Two levers in a gripper each turn on a fixed 8 mm shaft, inside a pocket of the aluminium housing. This part closes the pivot from outside, holds the shaft's upper end and forms the pocket's upper wall there.

Measure outward from the plane of that wall. The lever's hub, 17 mm across and 13.2 mm long, lies between it and the lower wall, 13.4 mm away, and needs its 0.2 mm of play. The housing's bore is 15 mm up to a step at 8.8 mm, then 27 mm, with an M28 x 1 thread from 10.5 mm to the outer face at 18.3 mm. The shaft is 7.99 mm in diameter, ends at 8.3 mm with a 1 mm chamfer, and loads this part sideways with up to 330 N.

Nothing may stand out of the housing. It has to come off for service, in a dusty shop, with ordinary tools. 800 a year.

What matters here is where the inner end stops, because it sets the lever's play. So the cap doesn't bottom on its thread: a 20 mm neck seats on the housing's step, and a boss reaches exactly 8.8 mm further, level with the pocket's wall.

The boss is 14.97 mm across in the 15 mm bore, and that close fit, not the thread, centres the shaft. Its blind hole is reamed to 8.02 mm, 7.6 mm deep, with 3.5 mm of wall round it. The closed end keeps the shaft in.

The M28 x 1 thread is 4.6 mm long, with a relief below it, so that it never reaches the end of the tapped part. The top lies 0.4 mm below the housing's face. A slot 3 mm wide and 2 mm deep takes a flat blade.

It's turned from free-cutting steel bar, which threads cleanly, then slotted and blackened against rust.

The part in CadQuery (millimetres):

```python
"""Pivot cap. M28 x 1; it stands on its boss."""

from math import radians, tan
import cadquery as cq

DRILL_POINT = 140
REAM_STOCK, REAM_RUN_OUT = 0.2, 0.7
EDGE = 0.3
RUN_FIT = 0.03
PRESS_FIT = 0.02
BODY_T = 50
POCKET_W = 13.4
CAP_D = 28
CAP_SINK = 0.4
CAP_SLOT_W = 3
CAP_SLOT_DEPTH = 2
CAP_THREAD_L, CAP_ROOT_D, CAP_NECK_D, CAP_SHOULDER_Z, CAP_BOSS_D = 4.6, 26.4, 20, 15.5, 15
SHAFT_D = 8
PIVOT_SEAT = 7.6
CAP_Z = POCKET_W / 2
CAP_H = BODY_T / 2 - CAP_SINK - CAP_Z


def point_length(d):
    """Height of the cone that a drill leaves."""
    return d / 2 / tan(radians(DRILL_POINT / 2))


def turned(outline):
    """A solid of revolution about Z from (radius, z) corners."""
    return cq.Workplane("XZ").polyline(outline).close().revolve(360, (0, 0, 0), (0, 1, 0))


def blind_hole(d, depth, drill, drilled, mouth):
    """A chamfered hole down from z = 0, with the rest of its pilot hole below."""
    return turned([(0, 0), (d / 2 + mouth, 0), (d / 2, -mouth), (d / 2, -depth), (drill / 2, -depth), (drill / 2, -drilled), (0, -drilled - point_length(drill))])


def reamed_hole(d, depth):
    return blind_hole(d, depth, round(d, 1) - REAM_STOCK, depth + REAM_RUN_OUT, EDGE)


boss, shoulder, under, start = CAP_BOSS_D - RUN_FIT, CAP_SHOULDER_Z - CAP_Z, CAP_H - CAP_THREAD_L, (CAP_D - CAP_ROOT_D) / 2
cap = turned([(0, 0), (boss / 2, 0), (boss / 2, shoulder), (CAP_NECK_D / 2, shoulder), (CAP_NECK_D / 2, under - start), (CAP_ROOT_D / 2, under - start),
              (CAP_D / 2, under), (CAP_D / 2, CAP_H), (0, CAP_H)])
cap = cap.faces("<Z or >Z").edges().chamfer(EDGE)
cap = cap.cut(reamed_hole(SHAFT_D + PRESS_FIT, PIVOT_SEAT).rotate((0, 0, 0), (1, 0, 0), 180))
slot = cq.Workplane("XY").workplane(offset=CAP_H).rect(CAP_D + 2, CAP_SLOT_W).extrude(-CAP_SLOT_DEPTH)

result = cap.cut(slot)
```
